Behind a quadcopter's circuit boards, in a bay 35 mm high, one part has to carry two radios, a capacitor and a tie point for the battery leads. From a datum on the 3 mm deck, with y toward the tail, M3 x 6 screws come up at (±10, -2) and (±10, 8) mm; each radio measures 21 x 26.5 x 11 mm, weighs up to 13 g and has two M2 threads 16 mm apart in its base, and the rear propellers sweep 89 mm around (±119, 46). The capacitor is a can 12.5 to 13 mm across and 20 to 22 mm long that must be cushioned, kept off the conductive boards and deck fittings, and free to vent toward the tail, while the two 4.2 mm battery leads pass side by side with their centres 26.35 mm above the deck; 1,000 a year.

Tunnel, legs and tie slot run in different directions, and a mould for them would need slides. At 1,000 a year I print the shelf in nylon powder, which needs no supports.

The capacitor lies low in the middle, in a 14 mm bore. That leaves 0.5 mm of silicone all round the widest can and 1 mm of nylon below. The cradle is only 10 mm long and open at both ends, so any can length fits and the vent faces the tail.

The radios sit on 2 mm wings to either side, 12.85 mm above the deck, with their inner faces 14 mm apart. Their outer corners stay more than 7 mm outside the propeller discs. M2 screws come up through 2.4 mm holes.

Four 7 mm legs flank the cradle, with 4 mm holes for threaded inserts. A post on the roof rises to the underside of the battery leads, and a slot under its 3 mm bar takes a cable tie.

The model, in CadQuery:

```python
"""Radio shelf. Carries both radios, and the capacitor in a cradle between them"""

import cadquery as cq

CORNERS = [(1, 1), (-1, 1), (-1, -1), (1, -1)]
BUTTON_H = 1.65
BASE_T = 3
ARM_T = 6
CENTRE_T = 3
Z_BASE = BUTTON_H
Z_ARM = Z_BASE + BASE_T
Z_CENTRE = Z_ARM + ARM_T
Z_DECK = Z_CENTRE + CENTRE_T
M2_CLEAR = 2.2
RADIO_SIZE, RADIO_X, RADIO_Y, RADIO_Z = (21, 26.5, 11), 17.5, 52, 26.5
RADIO_SCREWS = 16
SHELF_SIZE, SHELF_LEG_D = (44, 24, 2), 7
CRADLE_Y, CRADLE_W, CRADLE_L = RADIO_Y + 3, 20, 10  # the capacitor's cradle, with a leg of the shelf at each corner
SHELF_LEGS = [(a * CRADLE_W / 2, CRADLE_Y + b * CRADLE_L / 2) for a, b in CORNERS]
INSERT_D, INSERT_L = 4, 4
ANCHOR_Y, ANCHOR_Z, ANCHOR_L, ANCHOR_BAR = 52, 40, 7, 3  # the battery leads are tied to a post on the shelf
TIE_W, TIE_T = 2.5, 1
CAN_D = 12.5
CAN_OVER = 0.5
BED_T = 0.5
CRADLE_BORE, CRADLE_FLOOR, CRADLE_ROOF, CRADLE_PLAY = CAN_D + CAN_OVER + 2 * BED_T, 1, 1.5, 0.3
CAN_Z = Z_DECK + CRADLE_FLOOR + CRADLE_BORE / 2
BATTERY_LEAD_D = 4.2
UP = (True, True, False)

width, depth, thick = SHELF_SIZE
height, axis = RADIO_Z - Z_DECK, CAN_Z - Z_DECK
roof, saddle = axis + CRADLE_BORE / 2 + CRADLE_ROOF, ANCHOR_Z - BATTERY_LEAD_D / 2 - Z_DECK
legs = [(x, y - RADIO_Y) for x, y in SHELF_LEGS]

outline = (
    cq.Sketch()
    .rect(width, depth)
    .vertices()
    .fillet(3)
    .reset()
    .rect(CRADLE_BORE, depth, mode="s")  # way for the leads, and air for the can
    .reset()
    .rarray(2 * RADIO_X, RADIO_SCREWS, 2, 2)
    .circle(M2_CLEAR / 2 + 0.1, mode="s")
    .reset()
)
deck = cq.Workplane("XY", origin=(0, 0, height - thick)).placeSketch(outline).extrude(thick)

cradle = (
    cq.Workplane("XY", origin=(0, CRADLE_Y - RADIO_Y, 0))
    .box(CRADLE_W, CRADLE_L, height, centered=UP)
    .union(
        cq.Workplane("XY", origin=(0, CRADLE_Y - RADIO_Y, 0))
        .box(2 * (RADIO_X - CRADLE_PLAY) - RADIO_SIZE[0], CRADLE_L, roof, centered=UP)
    )
)
posts = cq.Workplane("XY").pushPoints(legs).circle(SHELF_LEG_D / 2).extrude(height - thick)
inserts = cq.Workplane("XY").pushPoints(legs).circle(INSERT_D / 2).extrude(INSERT_L + 2)

anchor = (
    cq.Workplane("XY", origin=(0, ANCHOR_Y - RADIO_Y, roof))
    .box(2 * BATTERY_LEAD_D, ANCHOR_L, saddle - roof, centered=UP)
)
tie = (
    cq.Workplane("XY", origin=(0, ANCHOR_Y - RADIO_Y, saddle - ANCHOR_BAR - (TIE_T + 0.6)))
    .box(2 * BATTERY_LEAD_D, TIE_W + 0.5, TIE_T + 0.6, centered=UP)
)
bore = cq.Workplane("XZ", origin=(0, 0, axis)).circle(CRADLE_BORE / 2).extrude(depth / 2, both=True)

result = cradle.union(deck).union(posts).cut(inserts).union(anchor).cut(tie).cut(bore)
```
